The suspension of a tracked robot must come off each hull side as one unit. This part carries it. Positions are (rearward, up) in mm from the front pivot.

- Welded pivot stubs with 40 mm spigots: (0, 0), (90, 36), (325, 36), (560, 36).
- Welded roller stubs with 20 mm spigots: (306, 194), (574, 194).
- Welded spring beams, 60 wide and 40 high, centred at (174, 128), (409, 128), (644, 128), (306, 104), (574, 104).
- M12 studs on the hull: (−1, 110), (204, 25), (357, 120), (444, 25), (522, 120), (749, 25).
- Behind, a drive housing of 74 mm radius is centred at (881, 15). The hull's underside is at −60.
- The track's middle runs 105 mm outside the hull. Landing puts 7.7 kN on it.
- Mud, water and grit. 400 a year, for left and right.

All the interfaces lie in one plane, so a flat 10 mm plate of S355 is enough. It is laser-cut with every hole, takes the welded stubs and beams well, and is powder-coated afterwards. With no handed feature, one cutting serves both sides.

The landing load tips the unit with 7.7 × 0.105 = 0.81 kN·m. Over at least 85 mm between the stud rows this pulls 9.5 kN on the lower three, about 3.2 kN each, which is light for M12.

The outline follows the holes. A band 160 mm high joins pivots, beams and studs. It drops a further 40 mm only at the front pivot, to leave 24 mm of metal round that hole, and two ears rise to the rollers. The rear edge stops 31 mm short of the drive housing.

Spigot holes are 0.3 mm over size, so the stubs locate themselves before welding.

The model, in build123d:

```python
"""Side plate. x runs rearward and y up from the robot's origin at ground level; the brief's datum, the front pivot, is ROCKER."""

from math import acos, sin, tan
from build123d import *

ROCKER = (-384, 180)
ROLLERS = [(-78, 374), (190, 374)]
STATION = 235
PIVOTS = [(-294 + k * STATION, 216) for k in range(3)]
PLATE_T = 10
PLATE_BOLTS = [(-385, 290), (-180, 205), (-27, 300), (60, 205), (138, 300), (365, 205)]
CUT = Mode.SUBTRACT


def rounding(before, corner, after, radius):
    """Start, middle and end of the arc that rounds a corner."""
    back, on = (before - corner).normalized(), (after - corner).normalized()
    half = acos(back.dot(on)) / 2
    return corner + back * (radius / tan(half)), corner + (back + on).normalized() * (radius / sin(half) - radius), corner + on * (radius / tan(half))


def outline(*corners, plane=Plane.XY):
    """A closed sketch through corners (x, y) or (x, y, radius)."""
    points = [Vector(*c[:2]) for c in corners]
    runs = [rounding(points[k - 1], p, points[(k + 1) % len(points)], c[2]) if len(c) > 2 else (p,) for k, (p, c) in enumerate(zip(points, corners))]
    with BuildSketch(plane) as sketch:
        with BuildLine():
            for k, run in enumerate(runs):
                if (runs[k - 1][-1] - run[0]).length > 1e-6:
                    Line(runs[k - 1][-1], run[0])
                if len(run) > 1:
                    ThreePointArc(*run)
        make_face()
    face = sketch.sketch.face()
    return face if face.normal_at().dot(plane.z_dir) > 0 else -face


def discs(diameter, points=((0, 0),), plane=Plane.XY):
    with BuildSketch(plane) as sketch:
        with Locations(*points):
            Circle(diameter / 2)
    return sketch.sketch


def level(z):
    return Plane.XY.offset(z)


def holes(plane, points, diameter, depth):
    """Holes that go in from a face."""
    extrude(discs(diameter, points, plane), -depth, mode=CUT)


ears = [c for x, z in ROLLERS[::-1] for c in ((x + 36, 336, 6), (x + 28, z + 28, 20), (x - 28, z + 28, 20), (x - 36, 336, 6))]
with BuildPart() as plate:
    extrude(outline((-428, 136, 30), (-345, 136, 20), (-325, 176, 10), (392, 176, 15), (392, 336, 40), *ears, (-428, 336, 40)), PLATE_T)
    holes(level(PLATE_T), [ROCKER, *PIVOTS], 40.3, PLATE_T)
    holes(level(PLATE_T), ROLLERS, 20.3, PLATE_T)
    holes(level(PLATE_T), PLATE_BOLTS, 13, PLATE_T)

result = plate.part
```
